Two of these halves meet on a foam gasket, squeezed to 1.3 mm, and enclose the wheel drive of a robotic mower in wet grass: 60,000 a year. Measured outward from the joint along the axle, each holds a 6001 bearing (28 mm, in a tolerance ring 1 mm high) at 112 to 120 mm and a 12 x 22 x 7 seal from 122 mm. A gear frame is screwed on at 70 mm, at (30, ±26) and (-32, ±24) toward the half's own motor and up from the axle. Its two collars, 8.55 mm wide inside and 2 mm deep, sit on the bosses at (30, -26) and (-32, 24). All screws in the case are thread-forming, 4.2 x 13 mm. The 36 mm motors lie 37.5 mm ahead of and behind the axle, and the gear reaches 28.1 mm from it. The chassis seats are 51 mm above the axle, at 60 mm out and ±30 mm; a grommet for a 12 mm hole sits on top at 30 mm. The wheel, 90 mm in radius, stalls at 7 N m; beyond 110 mm it leaves a 57 mm round free, up to 132 mm. At 102 to 106 mm the chassis wall has a notch round the axle, 40 mm wide and open below.

A stalled wheel pushes at the lawn with 7 / 0.09 = 78 N, 141 mm below the chassis seats. Over bosses 60 mm apart that makes 78 x 141 / 60 = 183 N on a screw. Glass-filled PA6 keeps the bearing seat and these bosses stiff, and injection moulding suits 60,000 a year.

Both halves come from one mould. On one side of the axle the ears have clearance holes and the flange has pins; on the other the ears have pilot holes and the flange has sockets. Turned about the upright, each half fits the next.

The room inside is 124 x 72 mm at the joint, enough for both motors, with 3 mm walls and 0.6 degrees of draft. Four bosses rise from the end wall to the gear frame. The bearing's seat is 29.9 mm wide, because the tolerance ring takes up the scatter of a moulded bore. The seal's neck ends at 129.3 mm, 2.7 mm short of the wheel's hub. A slide forms the chassis bosses and the cable hole.

CAD program (CadQuery, mm):

```python
"""Drive case. Half of the drive unit's housing; the other half is the same, turned about the upright. Its z runs from the joint out along the axle, its y points up and its x toward its own motor."""

import math
import cadquery as cq

SCREW_PILOT = 3.3
SCREW_CLEAR = 4.6
CASE, CASE_R, CASE_LONG, CASE_DRAFT = (62, 36), 15, 93, 0.6  # half sizes inside
CASE_SCREW, CASE_PIN = (44, 45.2), (22, 41.5)
CASE_MOUNT, CASE_SEAT, CASE_CABLE = (30, 60), 51, 30  # bosses under the chassis: (x, z), their tops; z of the cable's hole
GASKET_GAP = 1.3
FRAME_Z, FRAME, FRAME_SCREWS = 66, 4, [(30, -26), (30, 26), (-32, -24), (-32, 24)]
OUTER_Z = 112
SEAL_Z = 122
OUTER_D = 28
WAVE = 1


def tan(degrees):
    return math.tan(math.radians(degrees))


def pin(at, z0, z1, d0, d1=None, draft=0.6):
    """A drafted round from z0 to z1: d0 across at z0, and narrowing toward z1 unless d1 is given."""
    d1 = d0 - 2 * abs(z1 - z0) * tan(draft) if d1 is None else d1
    return cq.Solid.makeCone(d0 / 2, d1 / 2, abs(z1 - z0), cq.Vector(at[0], at[1], z0), cq.Vector(0, 0, 1 if z1 > z0 else -1))


def pilot_hole(at, mouth, end, d):
    """A drafted hole for a thread-forming screw, d across half way in."""
    return pin(at, mouth, end, d + abs(end - mouth) * tan(0.6))


def prism(z0, z1, draft, by=0):
    """The case's plan with round corners, grown by so much at z0, that narrows with its draft toward z1."""
    ends = ((z0, by), (z1, by - abs(z1 - z0) * tan(draft)))
    outlines = [
        cq.Sketch().rect(2 * (CASE[0] + b), 2 * (CASE[1] + b)).vertices().fillet(CASE_R + b).moved(cq.Location((0, 0, z)))
        for z, b in ends
    ]
    return cq.Workplane("XY").placeSketch(*outlines).loft(ruled=True)


def rib(a, y, z0, z1, root, draft=0.6):
    """A rib along y, from the point a to y, that stands on z0."""
    long, narrowing = abs(y - a[1]), 2 * abs(z1 - z0) * tan(draft)
    return (
        cq.Workplane("XY", origin=(a[0], (a[1] + y) / 2, z0))
        .rect(root, long)
        .workplane(offset=z1 - z0)
        .rect(root - narrowing, long - narrowing)
        .loft(ruled=True)
    )


def turned(profile):
    """A solid of revolution about z from (r, z) corners."""
    return cq.Workplane("XZ").polyline(profile).close().revolve(360, (0, 0, 0), (0, 1, 0))


GROMMET_HOLE = 12  # hole in the case's top, for the cable's grommet
CASE_EARS = [(s * CASE_SCREW[0], t * CASE_SCREW[1]) for s in (-1, 1) for t in (-1, 1)]
CASE_FLANGE, CASE_EAR = 3.5, 12


def upright(shape):
    """A feature drawn about z, with its z along a case half's y and its plan as (z, x)."""
    return shape.moved(cq.Plane.named("ZX").location)


joint, end, top, seat = GASKET_GAP / 2, CASE_LONG + 3, CASE[1] + 3, OUTER_D / 2 + WAVE - 0.05

case = prism(joint, end, CASE_DRAFT, by=3).faces(">Z").edges().fillet(4)
case = case.union(prism(joint, CASE_FLANGE, 2, by=8.5))
for p in CASE_EARS:
    case = case.union(pin(p, 0, CASE_FLANGE if p[0] > 0 else CASE_EAR, 8.8))
for p in CASE_EARS[:2]:
    case = case.union(rib(p, math.copysign(CASE[1] + 1, p[1]), 1, CASE_EAR - 0.5, 2.2))
case = case.union(turned([(0, end - 1), (seat + 4.2, end - 1), (seat + 3.2, SEAL_Z), (14.2, SEAL_Z + 1.5), (14, SEAL_Z + 7.3), (0, SEAL_Z + 7.3)]))
for s in (-1, 1):
    case = case.union(upright(pin((CASE_MOUNT[1], s * CASE_MOUNT[0]), CASE_SEAT, top - 2, 9, draft=-1)))
case = case.cut(prism(-1, CASE_LONG, CASE_DRAFT))

for p in FRAME_SCREWS:
    case = case.union(pin(p, FRAME_Z + FRAME, CASE_LONG + 1, 8.4, draft=-0.6))
for p in FRAME_SCREWS:
    case = case.union(rib(p, math.copysign(CASE[1], p[1]), CASE_LONG + 1, FRAME_Z + FRAME + 3, 2.2))
for p in FRAME_SCREWS:
    case = case.cut(pilot_hole(p, FRAME_Z, CASE_LONG - 0.5, SCREW_PILOT - 0.1))
case = case.cut(turned([(0, CASE_LONG - 1), (seat + 1.3, CASE_LONG - 1), (seat + 0.6, OUTER_Z - 1), (seat, OUTER_Z), (seat, OUTER_Z + 8), (9.6, OUTER_Z + 8), (9.6, SEAL_Z), (10.97, SEAL_Z), (10.97, SEAL_Z + 6.7), (11.5, SEAL_Z + 7.3), (0, SEAL_Z + 7.3)]))  # seats of the bearing 6001 and the seal 12 x 22 x 7
for p in CASE_EARS:
    case = case.cut(pilot_hole(p, -1, CASE_EAR + 1, SCREW_CLEAR if p[0] > 0 else SCREW_PILOT))
for s in (-1, 1):  # a pin on one side meets the hole on the other
    case = case.union(pin((CASE_PIN[0], s * CASE_PIN[1]), 1, -2.4, 2.6, 2.4))
    case = case.cut(pin((-CASE_PIN[0], s * CASE_PIN[1]), 0, 2.8, 2.7, 2.6))
for s in (-1, 1):
    case = case.cut(upright(pilot_hole((CASE_MOUNT[1], s * CASE_MOUNT[0]), CASE_SEAT + 1, top - 0.5, SCREW_PILOT)))
case = case.cut(upright(cq.Solid.makeCylinder(GROMMET_HOLE / 2, 6, cq.Vector(CASE_CABLE, 0, top - 5))))

result = case
```
